Under each of a cooler's four clamping springs we need a seat; that makes 120,000 a year.

The spring is 8 mm outside, of 1.3 mm wire with ground ends, and pushes with up to 100 N. Below is an aluminium plate with a 4 mm slot that starts at the screw's axis and runs out to one side, so part of the spring's end would hang over a gap. The screw passes through the middle. Its largest diameter below the head is 5 mm, and that has to go through the seat at assembly. Thin fins stand 4.5 mm from the axis. The spring turns on the seat as the screw is tightened, in dry indoor air.

A flat steel ring closes the gap over the slot and takes the rubbing of the spring's end instead of the aluminium.

It is 8 mm outside, the same as the spring, which leaves 0.5 mm to the fins when it sits centred. The 5.3 mm bore passes the screw's 5 mm diameter with 0.15 mm all round and still lies inside the spring's 5.4 mm bore, so the whole ground end is supported.

About 22 mm² rests on the plate once the slot is taken off, so 100 N presses with some 4.5 MPa, which is little for aluminium.

The ring is DC01, 1 mm thick, pierced and then blanked. Its rim is 1.35 mm wide, more than the sheet's thickness, so it keeps its shape in the die. Nickel plating protects it from rust.

The model, in CadQuery:

```python
"""Washer."""

import cadquery as cq

WASHER_D, WASHER_BORE, WASHER_T = 8, 5.3, 1
outer = WASHER_D
bore = WASHER_BORE
height = WASHER_T

result = cq.Workplane("XY").circle(outer / 2).circle(bore / 2).extrude(height)
```
